This part carries the two moving poles of a 380 V contactor on its earthed steel armature, and insulates them from it and from each other.

- The armature's leg is 70 mm wide. Its front face has two M8 threads on the centre line, 58 and 94 mm from the hinge axis. Screws there are earthed.
- Each pole has a steel bracket, 32 mm wide, centred 58 mm to one side. It seats 24 mm in front of the armature's face. Its 6.6 mm holes are one at 62 mm from the axis and two at 80 mm, 17 mm apart. Everything in them is live.
- Keep at least 8 mm through air and 12 mm over surfaces.
- Each closed contact pushes back with 46 N, mostly along the leg and away from the hinge, 88 mm in front of the bracket's seat.
- Dust and arc gas settle on it, and it swings up to 200 times an hour.
- 1,500 a year; tooling at most €15,000.

Insulation, spacing and barriers can be one moulding. I choose phenolic, which stays stiff when warm, and compression mould it. Every recess opens forward or back with 1° of draft, so a simple two-part mould will do.

The plate is 13.5 mm thick, with pads 10.5 mm high for the brackets: together the 24 mm required. Behind each pad a recess goes right through the plate's thickness, so live nuts and bolt ends stay inside it. It starts 41 mm from the middle, 6 mm outside the armature.

A rib 22 mm high stands between the poles. A trough inside it sinks the earthed M8 heads about 10 mm below its rim, so any path from a bracket must climb over the rib. Steps in the plate's upper edge lengthen the surface path further.

Each pole twists the plate with 46 × 0.088 = 4.0 N m. Even if the 10.5 mm pad, 46 mm high, took this alone, it would see about 3 × 4,000 / (46 × 10.5²) = 2.4 MPa, so insulation decides the thickness.

The part in FreeCAD (millimetres):

```python
"""Moving insulator. The origin is on the hinge axis, 13.5 behind the armature's face; x points forward, z along the leg."""

import FreeCAD as App
import Part
from FreeCAD import Vector
from math import cos, radians, tan

DRAFT = 1
SIDES = (-1, 1)
EDGE_R = 1.5
ARM_T = 10
SADDLE_T = 2
ARM_BACK = EDGE_R + SADDLE_T
ARM_FACE = ARM_BACK + ARM_T
POLE_Y = 58
PLATE_X, PAD_X, INSULATOR_BOLTS = 27, 37.5, (58, 94)
BRACKET_BOLTS = ((-8.5, 80), (8.5, 80), (0, 62))
RIGHT = Vector(1, 0, 0)
LEFT = Vector(-1, 0, 0)


def rounded(points, x, inset=0):
    """Closed wire at x through (y, z) or (y, z, corner radius), anticlockwise, its sides moved in by inset."""
    p, corners, edges = [Vector(x, *q[:2]) for q in points], [], []
    for i, q in enumerate(points):
        a, b = (p[i] - p[i - 1]).normalize(), (p[(i + 1) % len(p)] - p[i]).normalize()
        corner = p[i] + (b - a) * (inset / a.cross(b).x)
        if len(q) > 2:
            r, half = q[2] - inset, a.getAngle(b) / 2
            middle = corner + (b - a).normalize() * (r / cos(half) - r)
            corners.append((corner - a * (r * tan(half)), middle, corner + b * (r * tan(half))))
        else:
            corners.append((corner,))
    for i, c in enumerate(corners):
        if len(c) > 1:
            edges.append(Part.Arc(*c).toShape())
        edges.append(Part.makeLine(c[-1], corners[(i + 1) % len(corners)][0]))
    return Part.Wire(edges)


def drafted(points, x0, x1):
    """Solid from the outline at x0, narrowing by the draft towards x1."""
    inset = abs(x1 - x0) * tan(radians(DRAFT))
    return Part.makeLoft([rounded(points, x0), rounded(points, x1, inset)], True, True)


def span(y0, y1, z0, z1, r):
    """Outline of a rectangle by its sides."""
    y0, y1 = sorted((y0, y1))
    return [(y0, z0, r), (y1, z0, r), (y1, z1, r), (y0, z1, r)]


def cored(d, depth, places, direction):
    """Moulded holes, d across at their far end."""
    mouth_r = d / 2 + depth * tan(radians(0.6 * DRAFT))
    return [Part.makeCone(mouth_r, d / 2, depth, place, direction) for place in places]


half = [(83, 43, 2), (83, 103, 2), (79, 103), (79, 106, 1), (74, 106, 1), (74, 101), (52, 101), (44, 112, 3),
        (38, 112), (38, 120, 1.5), (32, 120), (32, 124, 2)]  # the steps lengthen the creepage
plate = drafted(half + [(-y, *rest) for y, *rest in half[::-1]], PLATE_X, ARM_FACE)

# pads for the brackets
pads = [drafted(span(s * (POLE_Y - 21), s * (POLE_Y + 23), 48.5, 95, 2), PLATE_X, PAD_X) for s in SIDES]

# barrier between the poles
barrier = drafted(span(-14, 14, 44.5, 108, 3), PLATE_X, PLATE_X + 22)
body = plate.multiFuse(pads + [barrier]).removeSplitter()

# its trough sinks the earthed bolts
body = body.cut(drafted(span(-9.5, 9.5, 48.5, 103.5, 8), PLATE_X + 22, PLATE_X))

# recesses for the live nuts
for s in SIDES:
    body = body.cut(drafted(span(s * (POLE_Y - 17), s * (POLE_Y + 19), 52, 91, 6), ARM_FACE, PLATE_X))

holes = cored(9, PLATE_X - ARM_FACE, [Vector(ARM_FACE, 0, z) for z in INSULATOR_BOLTS], RIGHT)
holes += cored(6.6, PAD_X - PLATE_X,
               [Vector(PAD_X, s * POLE_Y + y, z) for s in SIDES for y, z in BRACKET_BOLTS], LEFT)
for hole in holes:
    body = body.cut(hole)

result = body.removeSplitter()
Part.show(result)
```
